- First gear of a toy's drive; it turns a crown gear at 3:1.
- Datum: the motor's front face, measured along its shaft.
- Shaft: 2 mm, smooth, 9 mm long. A flat leaves 1.7 mm across over the last 7 mm.
- The motor's boss round the shaft is 6.1 mm across and stands 1.6 mm out from the datum.
- Crown gear: 24 teeth, module 0.5, axis square to the shaft and 13 mm from the datum. Its teeth lie between radii of 5.7 and 7.2 mm. Their tips pass 1.75 mm from the shaft's axis, and the floor between them lies at 2.8 mm.
- The case's boss beside the crown gear starts 10.8 mm from the datum.
- The motor runs at 6,800 rpm and stalls at 1.5 mN m. Grease, indoor temperatures, and it should be quiet.
- It must never slip or creep off the shaft.
- Two on each toy: 200,000 a year.

A ratio of 3:1 against 24 teeth means 8 teeth. So few would be badly undercut, so I shift the profile outward by 0.4 of the module, which thickens their roots. The tips come to 5.15 mm across, 0.2 mm clear of the crown's floor.

The roots are only 3.15 mm across. Over a 2 mm shaft that leaves less than 0.6 mm of wall, and a press fit there could split it with time. So the grip moves to a hub, 5.2 mm across and 3 mm long, with 1.6 mm of wall. It is pressed on by 0.03 mm, and the flat takes the torque. Under the free teeth the bore is slightly larger than the shaft.

At 7 mm long it covers the flat, and 4 mm of open teeth face the crown. A flat punch presses it on until it is flush with the shaft's tip, which leaves the hub 0.4 mm clear of the motor's boss. The flat's end can't serve as the stop: the lead-in lets it 0.3 mm into the hub, and only 0.1 mm would be left. A stalled motor loads a tooth with 1.5 / 2 = 0.75 N. Acetal carries that easily, runs quietly and moulds complete.

The part in CadQuery (millimetres):

```python
"""Motor pinion. z = 0 is the hub's end, 2 mm from the motor's front face; z runs toward the shaft's tip."""

import math
import cadquery as cq

LEAD_IN = 0.3
MODULE = 0.5
PRESSURE_ANGLE = 20
THINNING = 0.04
MOTOR_TEETH = 8
MOTOR_SHAFT = 2
MOTOR_FLAT = 1.7
MOTOR_PINION_L, PINION_HUB, PINION_HUB_L, PINION_PRESS = 7, 5.2, 3, 0.03  # only the hub grips the shaft; under the teeth the bore is free


def polar(r, angle):
    return (r * math.cos(angle), r * math.sin(angle))


def teeth_outline(teeth, shift, addendum=1):
    """An involute wheel with a tooth on +x."""
    pitch, alpha, involute = MODULE * teeth / 2, math.radians(PRESSURE_ANGLE), lambda a: math.tan(a) - a
    base, tip, root = pitch * math.cos(alpha), pitch + MODULE * (addendum + shift), pitch - MODULE * (1.25 - shift)
    half = lambda r: (math.pi / 2 + 2 * shift * math.tan(alpha)) / teeth - THINNING / (2 * pitch) + involute(alpha) - involute(math.acos(min(1, base / r)))
    wheel = cq.Workplane("XY")
    for k in range(teeth):
        mid = 2 * math.pi * k / teeth
        up, down = ([polar(r, mid + s * half(r)) for r in (base, (base + tip) / 2, tip)] for s in (-1, 1))
        feet = [polar(root, mid - half(root)), polar(root, mid + half(root))]
        wheel = wheel.lineTo(*feet[0]) if k else wheel.moveTo(*feet[0])
        wheel = (
            wheel.lineTo(*up[0])
            .threePointArc(up[1], up[2])
            .lineTo(*down[2])
            .threePointArc(down[1], down[0])
            .lineTo(*feet[1])
        )
    return wheel.close()


def shaft_outline(z, grow=0):
    """The section of the motor's shaft at its flat."""
    r, flat = MOTOR_SHAFT / 2 + grow, MOTOR_FLAT - MOTOR_SHAFT / 2 + grow
    y = math.sqrt(r**2 - flat**2)
    return (
        cq.Workplane("XY", origin=(0, 0, z))
        .moveTo(flat, y)
        .threePointArc((-r, 0), (flat, -y))
        .close()
    )


lead_in = cq.Solid.makeCone(MOTOR_SHAFT / 2 + LEAD_IN, MOTOR_SHAFT / 2 - 0.1, LEAD_IN + 0.1)

result = (
    cq.Workplane("XY")
    .circle(PINION_HUB / 2)
    .extrude(PINION_HUB_L)
    .union(teeth_outline(MOTOR_TEETH, 0.4, 0.75).extrude(MOTOR_PINION_L))
    .cut(shaft_outline(0, -PINION_PRESS / 2).extrude(MOTOR_PINION_L))
    .cut(shaft_outline(PINION_HUB_L, 0.01).extrude(MOTOR_PINION_L))
    .cut(cq.Workplane(obj=lead_in))
)
```
